A conveyor's carriage slides up and down two slotted aluminium uprights when its height is set by hand. Four of these guide it, two on each side, 186 mm apart in height. That makes 1,200 a year.

- Seat: a round-ended pocket in the carriage's aluminium pad, 40 x 16 mm and 3 mm deep, its long side upright.
- The pad's face stands 2 mm from the upright's face. Friction linings fill that gap elsewhere and must not take the carriage's lean.
- The upright's slot has a mouth 8.2 mm wide between lips 4.5 mm thick.
- Side load in the slot: a 25 kg batch at the conveyor's end, 1.49 m out, gives 366 N m, or about 1 kN on each guide. The carriage is then clamped; while it slides the belt is empty.
- No lubrication; dusty air.

It must slide dry on aluminium, which acetal does. The shape is small and prismatic, so I mill it from stock.

The body is a round-ended block 5 mm high: 3 mm sit in the pocket and 2 mm bridge the gap, so its shoulders lie level with the linings and bear on the upright's face. It is 0.08 mm larger than the pocket each way and stays in by its own press fit, with no screw head near the sliding face.

On top stands a tongue, 37 mm long and 7.9 mm wide, with 0.15 mm of play on each side of the slot. It is 4 mm high, so it guides on nearly the whole lip without reaching beyond it. With 3 mm corner radii, 31 mm of straight flank carry the side load: 1 kN on 31 x 4 mm is 8 MPa, easy for acetal at rest. The round corners also lead it into the slot.

CAD program (OpenSCAD, mm):

```openscad
// Glide. Its tongue runs in the mouth of slot I8. Its shoulders lie level with the linings, and take a lean of the carriage off them.

$fn = 96;

MOUTH = 8.2;
LINING_T = 2;
GLIDE_L = 40;
GLIDE_W = 16;
GLIDE_SEAT = 3;
GLIDE_PRESS = 0.08;
TONGUE_L = GLIDE_L - 3;
TONGUE_W = MOUTH - 0.3;
TONGUE_H = 4;

module slot_overall(l, w) {
    hull()
        for (x = [-1, 1])
            translate([x * (l - w) / 2, 0])
                circle(d = w);
}

module rectangle_rounded(l, w, r) {
    offset(r = r)
        square([l - 2 * r, w - 2 * r], center = true);
}

module glide() {
    translate([0, 0, -GLIDE_SEAT])
        linear_extrude(GLIDE_SEAT + LINING_T)
            slot_overall(GLIDE_L + GLIDE_PRESS, GLIDE_W + GLIDE_PRESS);
    linear_extrude(LINING_T + TONGUE_H)  // its round corners lead it in
        rectangle_rounded(TONGUE_L, TONGUE_W, 3);
}

glide();
```
